- Holds the fixed end of an energy chain beside a robot's column.
- Datum: the chain's first pin, which lies level and square to the column's flat side wall. The chain's middle is 180 mm out from that wall.
- The chain's end piece is 90 mm wide. Its mounting face is upright, 20 mm in front of the pin, with two M5 threads 60 mm apart and 30 mm above the pin.
- The first link turns on the pin with rounded ends of 17.5 mm radius.
- Seven cables and an air tube cross from the wall to the chain just behind the mounting face, 58 to 92 mm above the pin. They must stay free.
- Load: chain and cables, about 4 kg, shaken at up to 6 m/s²: 63 N.
- One per robot, 60 a year.

The load is small but hangs 180 mm out, so the bracket needs stiffness more than strength. It is 4 mm S235, laser-cut with a single bend and welded edge-on to the column wall.

The upright web meets the wall over 225 mm of height, then tapers to a 50 mm strip that runs out to the chain. At the strip's inner end, 120 mm from the chain's middle, the 63 N makes 7.6 N·m, which is under 5 MPa. The top is folded back into a 47 mm lip, which stiffens the thin web against sideways shaking. The lip's underside is 101 mm above the pin, so the cables pass beneath it.

A tab 110 mm wide comes down to carry the two 5.5 mm holes. It ends 18 mm above the pin, just clear of the link's rounded end.

The model, in build123d:

```python
"""Chain bracket, drawn where it stands on the robot.

Z is up from the floor, and the front faces -Y. The column's side wall is at X = 150,
and the middle of the chain's first pin at (330, -114.3, 1600).
"""

from math import pi, sin
from build123d import *

def row(count, pitch, middle=0):
    return [middle + (k - (count - 1) / 2) * pitch for k in range(count)]


CLEAR = {3: 3.4, 4: 4.5, 5: 5.5, 6: 6.6, 8: 9, 10: 11, 12: 13.5, 16: 17.5}  # ISO 273 medium
COLUMN_W = 300
RAIL_Y = -190
BLOCK_H = 55
CARRIAGE_T = 20
CARRIAGE_BACK = RAIL_Y - BLOCK_H
CARRIAGE_FRONT = CARRIAGE_BACK - CARRIAGE_T
ROOT_T = 20
ARM_START = CARRIAGE_FRONT - ROOT_T
ARM_INLET = (100, 50)
CHAIN_PITCH = 47
CHAIN_BEND = 9
CHAIN_X, CHAIN_Y, CHAIN_Z = 330, ARM_START - ARM_INLET[0], 1600
CHAIN_BACK = CHAIN_Y + CHAIN_PITCH / sin(pi / 2 / CHAIN_BEND)
CHAIN_FACE = 20
CHAIN_SCREWS = [(x, 30) for x in row(2, 60)]
BOOM_END = 385
HANGER_W = 110
BRACKET_T, BRACKET_R, BRACKET_TOP, BRACKET_WEB, BRACKET_TOE, BRACKET_LIP = 4, 5, 1705, 50, 1480, 45
BRACKET_Y = CHAIN_BACK - CHAIN_FACE - BRACKET_T / 2
BRACKET_PATH = [(BRACKET_Y, BRACKET_TOE), (BRACKET_Y, BRACKET_TOP - BRACKET_T / 2), (BRACKET_Y + BRACKET_LIP, BRACKET_TOP - BRACKET_T / 2)]
FRONT = Rot(90, 0, 0)


def holes(places, d, depth=None):
    with Locations(*places):
        Hole(d / 2, depth)


def prism(points, amount, plane=Plane.XY, mode=Mode.ADD):
    with BuildSketch(plane) as outline:
        Polygon(*points, align=None)
    extrude(outline.sketch, amount, dir=plane.z_dir, mode=mode)


def folded(path, t, r, plane, length):
    """Sheet of thickness t, bent with inside radius r along the centre line path."""
    points = [Vector(p) for p in path]
    ways = [(b - a).normalized() for a, b in zip(points, points[1:])]
    pairs = list(zip([ways[0], *ways], [*ways, ways[-1]]))
    mitres = [Vector(-(u + v).Y, (u + v).X) * (t / 2 / (1 + u.dot(v))) for u, v in pairs]
    with BuildSketch(plane) as section:
        Polygon(*[p - m for p, m in zip(points, mitres)], *[p + m for p, m in zip(points, mitres)][::-1], align=None)
        for p, m, (u, v) in list(zip(points, mitres, pairs))[1:-1]:
            inward = m if u.cross(v).Z > 0 else -m
            fillet(section.vertices().sort_by_distance(p + inward)[0], r)
            fillet(section.vertices().sort_by_distance(p - inward)[0], r + t)
    extrude(section.sketch, length, dir=plane.z_dir)


x0, tab, web, tip = COLUMN_W / 2, BOOM_END - HANGER_W, BRACKET_TOP - BRACKET_WEB, CHAIN_Z + 18
face = Plane.XZ.offset(-BRACKET_Y - BRACKET_T)
with BuildPart() as p:
    folded(BRACKET_PATH, BRACKET_T, BRACKET_R, Plane.YZ.offset(x0), BOOM_END - x0)
    prism([(x0 + 15, BRACKET_TOE), (BOOM_END, BRACKET_TOE), (BOOM_END, tip), (tab, tip), (tab, web), (x0 + 60, web)], 2 * BRACKET_T, face, Mode.SUBTRACT)
    holes([Pos(CHAIN_X + x, BRACKET_Y, CHAIN_Z + z) * FRONT for x, z in CHAIN_SCREWS], CLEAR[5])

result = p.part
```
